A fan's electronics housing closes on its base between two machined faces that overlap from 139.4 to 145.6 mm diameter, and this seal must keep out spray at -25 to 60 °C. Three metal collars, one 9.9 mm and two 8.9 mm across, stand at radius 64.5 mm, at 75, -45 and 195°, and hold the faces 1.5 mm apart. Each collar stands in a 14 mm land and takes a screw whose hole is open to the weather from above, so water must be stopped there too. Plan for 20,000 a year, fitted by hand.

With the gap fixed at 1.5 mm, thickness decides the seal. A 2 mm sheet is squeezed by 25%, enough to follow machined faces, and the collars keep the screws from crushing it further. EPDM suits weather and cold.

The ring runs from 138 to 145.4 mm diameter. That makes it 3.7 mm wide, of which about 3 mm is pressed by both faces.

Water can also creep down a screw and come out at its collar, inside the ring. A 16 mm lug therefore surrounds each collar and is pressed on the 14 mm land, so the screw holes are sealed off from the room.

All three lug holes are 10 mm, to suit the largest collar. The gasket then fits in any of three positions and either way up, and the collars hold it in place while the housing is lowered. No web is under 3 mm, so a steel-rule die cuts it cleanly from sheet.

CAD program (OpenSCAD, mm):

```openscad
// Gasket.

$fn = 360;

BODY_R = 73;
ROOM_R = 69;
COLUMN_R = 64.5;
COLUMN_ANGLES = [-45, 75, 195];
COLLAR_DS = [9, 10, 9];
GASKET_T = 2;

module at_columns() {
    for (a = COLUMN_ANGLES)
        rotate(a) translate([COLUMN_R, 0]) children();
}

module gasket() {
    linear_extrude(GASKET_T)
        difference() {
            union() {
                difference() {
                    circle(BODY_R - 0.3);
                    circle(ROOM_R);
                }
                at_columns() circle(max(COLLAR_DS) / 2 + 3);
            }
            at_columns() circle(max(COLLAR_DS) / 2);
        }
}

gasket();
```
